A clear sampling vessel fills from below while it sinks, and its air leaves at the top through a valve. This part is that valve's housing, fixed under the lid.

Depths are from the floor of a recess in the acrylic lid, 37.1 mm across and 1 mm deep. The lid has a 20 mm hole in the middle and six 3.5 mm holes round it on a 27.5 mm circle. The valve is a silicone disc, 24 mm across and 2 mm thick, on a 4 mm stem that hangs 26.5 mm down from the disc's top. Air lifts it by 5 mm; otherwise it must lie shut on a flat seat. For cleaning, the disc is folded and pulled out through the lid.

The water has to stop rising at 12.5 mm depth. Another stem moves below and reaches up to 41 mm depth.

Lake and sea water. 100 a year.

Everything here is round and gets cemented to an acrylic lid, so I bore and turn it from acrylic rod and cross-drill it.

The top is 37 mm across, for the lid's recess. A 31 mm chamber leaves 3.5 mm of room round the disc for air on its way to the lid's six holes. The seat is at 7 mm depth: 2 mm of disc plus 5 mm of lift, so the lid itself is the upper stop. The seat's port is 20 mm, which leaves the disc 2 mm of overlap.

Two 6 mm holes let air in from the vessel. Their upper edge is at 12.5 mm depth; once the water covers them, the remaining air is trapped and the level stops.

Below the port a 4.4 mm bore guides the stem. It starts at 20 mm depth, so 6.5 mm of stem stay in it even when lifted. The outside curves in to 13 mm round this guide, to take little room from the sample, and ends at 40 mm.

The part in build123d (millimetres):

```python
"""Vent funnel. z points up, and the floor of the lid's recess is at z = 84, so a depth is 84 - z."""

from build123d import *

CUT = Mode.SUBTRACT
UP = (Align.CENTER, Align.CENTER, Align.MIN)
ALONG_Y = Rot(-90, 0, 0)
DISC_T = 2
PORT_D = 20
VENT_LIFT = 5
STEM_GUIDE = 4.4
FUNNEL_D, FUNNEL_Z, FUNNEL_BORE, FUNNEL_FLOOR = 37, (44, 84), 31, 64
FUNNEL_SEAT_Z, AIR_HOLE_D, AIR_HOLE_Z = FUNNEL_Z[1] - VENT_LIFT - DISC_T, 6, 68.5  # the water rises to the top of the air holes: 0.95 litres
FUNNEL_BOWL = [(6.5, FUNNEL_Z[0]), (FUNNEL_D / 2, 72), 39]  # an arc: its ends and its radius
FUNNEL_INSIDE = [(FUNNEL_BORE / 2, FUNNEL_Z[1]), (FUNNEL_BORE / 2, FUNNEL_SEAT_Z), (PORT_D / 2, FUNNEL_SEAT_Z), (PORT_D / 2, FUNNEL_FLOOR), (STEM_GUIDE / 2, FUNNEL_FLOOR), (STEM_GUIDE / 2, FUNNEL_Z[0])]


def rounds(places, d, z0, z1, mode=Mode.ADD):
    """A post, or a hole, from z0 to z1 at each place."""
    with Locations(*places), Locations((0, 0, min(z0, z1))):
        Cylinder(d / 2, abs(z1 - z0), align=UP, mode=mode)


with BuildPart() as funnel:
    with BuildSketch(Plane.XZ):
        with BuildLine():
            RadiusArc(FUNNEL_BOWL[0], FUNNEL_BOWL[1], -FUNNEL_BOWL[2])
            Polyline(FUNNEL_BOWL[1], (FUNNEL_D / 2, FUNNEL_Z[1]), *FUNNEL_INSIDE, FUNNEL_BOWL[0])
        make_face()
    revolve(axis=Axis.Z)
    rounds([Pos(0, 0, AIR_HOLE_Z) * ALONG_Y], AIR_HOLE_D, -FUNNEL_D, FUNNEL_D, CUT)

result = funnel.part
```
